The last motor of a robot arm sticks out of the back of its tilting wrist, and needs a cap. All distances are from the tilt axis, backwards.

The wrist's flat back face is at 33 mm. It is a rounded square, 64 mm high and 65 wide, with M3 threads 27 mm above and below its centre. The motor is 40 mm square and ends at 62 mm. Its plugs stand out sideways to 25 mm from the centre, between 46 and 60 mm back.

The wrist tilts ±120° inside a fork. The fork's cheeks are 36 mm to each side of the centre, and a plate closes its root at 75.5 mm. The cap must pass both at every angle, with some air for paint and casting scatter. It carries no load. We need 200 a year.

The space between motor and fork is what shapes this cap. Its end lies at 69 mm, which leaves 4.5 mm behind the motor inside a 2.5 mm wall. A square end at that depth would swing too far out: a corner 32 mm up is 76 mm from the axis and would hit the plate at 75.5. I therefore draw the end in to 21 mm above and below the centre. The farthest point then sweeps about 72 mm and clears the plate by 3 mm. Sideways the cap stays within 32.5 mm, 3.5 mm inside the cheeks.

The taper that gives this clearance also lets the piece leave its mould. It is ABS, injection moulded and painted. Two M3 screws seat 4 mm above the wrist's face in notches open to the outside, so a straight hex key reaches them.

The model, in CadQuery:

```python
"""Wrist cap."""

import math
import cadquery as cq

DRAFT = math.tan(math.radians(1.1))
COVER_WALL = 2.5  # moulded covers
CLEAR = {3: 3.4}  # ISO 273
SINK = {3: 6.5}  # room for a cap screw's head

WRIST_BACK = -33
TAIL = -69
TAIL_ROWS = [(WRIST_BACK, 32, 32.5, 3.4), (-48, 31, 31.5, 3.6), (-60, 29, 30, 3.8), (-66, 26.5, 27.5, 3.8), (TAIL, 21, 22, 3.6)]
TAIL_INSIDE = [(WRIST_BACK + 1, 29.6, 30.1, 3.4), (-48, 28.5, 29, 3.6), (-59.5, 26.6, 27.6, 3.8), (-64.5, 24.6, 25.6, 3.8), (TAIL + COVER_WALL, 20.5, 21.5, 3.6)]
TAIL_SCREWS = [(27, 0), (-27, 0)]
TAIL_SEAT = 4


def oval(a, b, n, angle):
    """The radius of a full oval with half axes a and b; n = 2 is an ellipse."""
    c, s = math.cos(math.radians(angle)), math.sin(math.radians(angle))
    return (abs(c / a) ** n + abs(s / b) ** n) ** (-1 / n)


def hoop(point, steps=36):
    """A closed curve of two splines through point(angle), which meet at 0 and 180 degrees."""
    return cq.Wire.assembleEdges([
        cq.Edge.makeSpline(
            [point(start + 180 * k / steps) for k in range(steps + 1)],
            parameters=list(range(steps + 1)),
        )
        for start in (0, 180)
    ])


def wrist_hoop(x, a, b, n):
    def point(angle):
        t = math.radians(angle)
        s = abs(math.sin(t))
        r = oval(a, b, n, angle) * (1 - 0.02 * s * (1 - s))
        return cq.Vector(r * math.cos(t), r * math.sin(t), WRIST_BACK - x)

    return hoop(point, 18)


def dome(rows, ruled=False):
    return cq.Workplane(obj=cq.Solid.makeLoft([wrist_hoop(*row) for row in rows], ruled))


def notches(half, z):
    """Two open notches that widen upwards from z."""
    x = TAIL_SCREWS[0][0]
    length, middle = 15 + half, x + (15 - half) / 2
    outline = (
        cq.Sketch()
        .push([(middle, 0), (-middle, 0)])
        .rect(length, 2 * half)
        .reset()
        .vertices()
        .fillet(half - 0.5)
    )
    return (
        cq.Workplane("XY", origin=(0, 0, z))
        .placeSketch(outline)
        .extrude(45 - z, taper=-math.degrees(math.atan(2 * DRAFT)))
    )


# Built on the wrist's back face. Its two screws lie in open notches.
half = SINK[3] / 2
outer = dome(TAIL_ROWS).cut(notches(half, TAIL_SEAT), clean=False)
inner = dome(TAIL_INSIDE, True).cut(notches(half + 1.6, 0), clean=False)
cover = outer.cut(inner, clean=False)

screw_pin = (
    cq.Workplane("XZ")
    .polyline([(0, -1), (CLEAR[3] / 2 + 0.1, -1), (CLEAR[3] / 2, TAIL_SEAT), (0, TAIL_SEAT)])
    .close()
    .revolve(360, (0, 0, 0), (0, 1, 0))
)
for x, y in TAIL_SCREWS:
    cover = cover.cut(screw_pin.translate((x, y, 0)), clean=False)

result = cover
```
